A solenoid coil, cast in resin, needs a threaded outlet for its cable conduit. The outlet is fixed to the coil's steel yoke before casting. Distances are from the yoke's outer face.

What it must do:
- Stand on the flat yoke, 32 mm wide, over its lead hole of 12.5 mm, whose centre lies 3 mm below the axis, and conduct fault current into the yoke.
- Surround the leads: two of 3 mm, 2.5 mm to each side and 3 mm below the axis, and an earth lead of 3 mm fixed to the yoke 6 mm above the axis.
- Be held by the resin, which forms a collar of 25.5 mm diameter over the first 4 mm and needs 2 mm of thickness there.
- Take a connector with a 1/2 NPT male thread, screwed in 13.5 mm. The connector's collar then stands at 26 mm and must not touch.
- Carry the connector's tightening and the conduit's weight, indoors at 0 to 52 °C.

Yearly need: 1,500.

The hub has to become one with the yoke electrically, so it is of S235, which welds well to a steel yoke, and is zinc plated against rust. Its plain end is the welding face. The yoke's lead hole reaches 9.25 mm below the axis, so at the lowest point 1.25 mm of the face's 1.75 mm width stands on steel.

The first 4 mm are necked to 21 mm. That leaves 2.25 mm of resin round the neck, which supports the hub sideways, so that the weld doesn't carry the conduit's weight alone. Beyond the resin the hub widens to 24.5 mm.

A bore of 17.5 mm runs right through. It clears the earth lead, which reaches 7.5 mm from the axis. The thread is 15.5 mm long for 13.5 mm of engagement. It is the straight coupling thread 1/2-14 NPSC, whose minor diameter is at least 18.16 mm, so a bore of 17.5 mm would be 0.66 mm too small for it. From the outer end the bore is therefore opened to 18.3 mm, 19 mm deep, before it is tapped. A tap's lead of three threads, 5.4 mm, then has room beyond the 13.5 mm of engagement; the thread's last 2 mm lie in it. The neck keeps its bore of 17.5 mm, and at its shoulder 1.35 mm of wall is left. The wall is 1.6 mm over the thread and 1.75 mm at the neck.

The hub ends at 23 mm, 3 mm short of the connector's collar. All of it is round, so it is turned.

CAD program (build123d, mm):

```python
"""Conduit hub."""

from math import radians, tan
from build123d import *

NPSC_HALF = (21.3, 1.814, 18.3)  # straight coupling thread 1/2-14: major diameter, pitch, tap drill
POINT, PORT_EDGE = 140, 0.3  # drill point angle; how far the chamfer at a port's mouth reaches past the thread
PORT_THREAD_L, TAP_DEPTH = 15.5, 19  # the tap drill goes deeper than the thread, for the tap's lead
COIL_L = 47
HUB_D = 24.5
HUB_NECK_D = 21
HUB_BORE = 17.5
SKIN = 2
YOKE_X = COIL_L / 2 - SKIN
COLLAR_X = 25.5
HUB_X = 44.5
CUT = Mode.SUBTRACT


def turned(*outline, mode=Mode.ADD, on=Plane.XY):
    """Revolves an outline of (diameter, height) about the plane's normal."""
    with BuildSketch(Plane(on.origin, on.x_dir, -on.y_dir)) as section:
        Polygon(*[(d / 2, z) for d, z in outline], align=None)
    revolve(section.sketch, Axis(on.origin, on.z_dir), mode=mode)


def rod(d, low, high, mode=Mode.ADD, on=Plane.XY):
    turned((0, low), (d, low), (d, high), (0, high), mode=mode, on=on)


def drill(d, depth, on):
    turned((0, 0), (d, 0), (d, -depth), (0, -depth - d / 2 / tan(radians(POINT / 2))), mode=CUT, on=on)


def tap(thread, length, depth, on):
    drill(thread[2], depth, on)
    rod(thread[0], -length, 0, CUT, on)


def port(thread, length, depth, on):
    tap(thread, length, depth, on)
    turned((0, 0), (thread[0] + 2 * PORT_EDGE, 0), (thread[0], -PORT_EDGE), (0, -PORT_EDGE), mode=CUT, on=on)


def rims(d, *heights):
    """The round edges of that diameter at those heights."""
    circles = edges().filter_by(GeomType.CIRCLE)
    return [e for e in circles if abs(2 * e.radius - d) < 1e-3 and any(abs(e.arc_center.Z - z) < 1e-3 for z in heights)]


def level(z, at=(0, 0), up=1):
    return Plane((*at, z), x_dir=(1, 0, 0), z_dir=(0, 0, up))


length = HUB_X - YOKE_X
with BuildPart() as p:
    rod(HUB_NECK_D, 0, length)
    rod(HUB_D, COLLAR_X - YOKE_X, length)
    chamfer(rims(HUB_D, length), 0.5)
    drill(HUB_BORE, length, level(length))
    port(NPSC_HALF, PORT_THREAD_L, TAP_DEPTH, level(length))

result = p.part
```
